We need a bush for the posts that guide a lifting deck. Links keep the deck level and carry it, so the bush only holds it sideways, until the deck is down. Then the deck's frame rests on the bush.

From the underside of the guide block: the block is 50 mm tall with a 26 mm bore, and the lowered frame's underside stops at 70 mm. The frame has a shallow recess, 24 mm across, round each post. The post is 20 mm, ground and hardened, and travels 60 mm. A stop washer on the post's lower end meets the block's underside and must not touch the bush.

Blocks sit on welded plates and may lean 1°. Loads: 390 N sideways, 1.75 kN down on the resting face. Nobody will grease it, and the halls are dusty. Four per robot makes 800 a year.

No grease and slow sliding call for oil-filled sintered bronze, turned from bar with seat and bore in one chucking.

A long close bore would jam on a leaning block. So only the top 16 mm guides the post, at 20.3 mm; 0.3 mm over 16 mm allows 1.07°. Below it the bore opens to 22.5 mm and stays clear of the post.

That land lies in the head, above the block, so the press fit cannot close it. The seat is 26.05 mm, 0.05 mm over the block's bore. The head is 31 mm across and reaches from the block's top to 70 mm, where it carries the frame.

Outside the 24 mm recess, a ring up to 30 mm across bears the load. On a square block that is 1,750 / 254 mm² = 7 MPa. On a block that leans 1°, one side of the ring stands 0.5 mm higher than the other and takes the load alone. The bronze yields there at about 80 MPa, until 1,750 / 80 = 22 mm² bear: a sliver 2 mm wide, pressed in by 0.04 mm. That does no harm, as nothing slides on this face. The lower end starts 1 mm inside the block, so the stop washer meets only the block.

The model, in FreeCAD:

```python
"""Guide bush."""

import FreeCAD as App
import Part
from FreeCAD import Vector

DECK_Z = 262
POST_D = 20
GUIDE_Z = (180, 230)
GUIDE_D = 26
GUIDE_LAND, GUIDE_PLAY = 16, 0.3  # a short land lets a block lean 1 degree with its welded plate
LIFT_T = 12
LIFT_Z = DECK_Z - LIFT_T


def half_section(*points):
    """Face: (radius, z) corners of a turned piece."""
    corners = [Vector(x, 0, z) for x, z in points]
    return Part.Face(Part.makePolygon(corners + corners[:1]))


r, bore, relief, seat, top = GUIDE_D / 2 + 0.025, (POST_D + GUIDE_PLAY) / 2, POST_D / 2 + 1.25, GUIDE_Z[1] - GUIDE_Z[0], LIFT_Z - GUIDE_Z[0]
# oil-filled; the lowered deck rests on its head; the links keep the deck level, so the bush only guides it sideways
section = half_section((relief, 1), (r - 0.8, 1), (r, 1.8), (r, seat), (15.5, seat), (15.5, top - 0.5), (15, top), (bore + 0.5, top), (bore, top - 0.5),
                       (bore, top - GUIDE_LAND), (relief, top - GUIDE_LAND - 2))

result = section.revolve(Vector(0, 0, 0), Vector(0, 0, 1), 360)
Part.show(result)
```
